Inside the hollow tool carrier of a coffee robot, a 3 mm gripper cable has to be tied down, so that the tool's movements don't pull at its plug. The place is a flat pad, 25 mm square, on the inside of a 3.5 mm plastic wall. Four M3 × 8 screws come through the wall from outside, with their heads 0.5 mm deep in it, on a 16 mm square about the pad's centre; no hand or spanner reaches the inside once the tool is built. The cable tie is 2.5 × 1 mm. At most 2,000 are needed a year, in small lots.

Four loose nuts would be hard to hold inside the carrier, so the anchor itself takes the screws. I make it of 6 mm aluminium with four tapped M3 holes. The screws reach about 5 mm past the wall, which the plate's thickness covers.

The plate is 24 mm square. Two notches 7 mm wide cut in from opposite sides and leave a waist of 7 × 7 mm in the middle. The cable lies along the waist, from one half of the plate to the other. A 3 mm hole through it, halfway up its thickness, takes the tie, which measures 2.7 mm across its corners. The tie closes round the cable and the metal above the hole, and the notches give it room on both sides. Above and below the hole 1.5 mm of metal remains.

Small lots suit a laser-cut outline, with no tool to pay for. The holes are then drilled and tapped. Tumbling takes off the sharp edges that could cut the tie or the cable.

CAD program (CadQuery, mm):

```python
"""Cable anchor. z = 0 lies against the inside of the carrier's flat. A tie through its waist holds the handle gripper's cable"""

import cadquery as cq

ANCHOR_PITCH = 16
ANCHOR_W = 24
ANCHOR_WAIST = 7
ANCHOR_TUNNEL = 3
TOOL_PLATE_T = 6


notches = (
    cq.Workplane("XY")
    .pushPoints([(0, j * (ANCHOR_W + ANCHOR_WAIST) / 2) for j in (1, -1)])
    .rect(ANCHOR_WAIST, ANCHOR_W)
    .extrude(TOOL_PLATE_T)
    .edges("|Z")
    .fillet(1.5)
)

tunnel = (
    cq.Workplane("XZ", origin=(0, 0, TOOL_PLATE_T / 2))
    .circle(ANCHOR_TUNNEL / 2)
    .extrude(ANCHOR_WAIST, both=True)
)

anchor = (
    cq.Workplane("XY")
    .rect(ANCHOR_W, ANCHOR_W)
    .extrude(TOOL_PLATE_T)
    .edges("|Z")
    .fillet(2)
    .cut(notches)
    .faces(">Z")
    .workplane(origin=(0, 0, TOOL_PLATE_T))
    .rarray(ANCHOR_PITCH, ANCHOR_PITCH, 2, 2)
    .hole(2 * 1.5)
    .cut(tunnel)
)

result = anchor
```
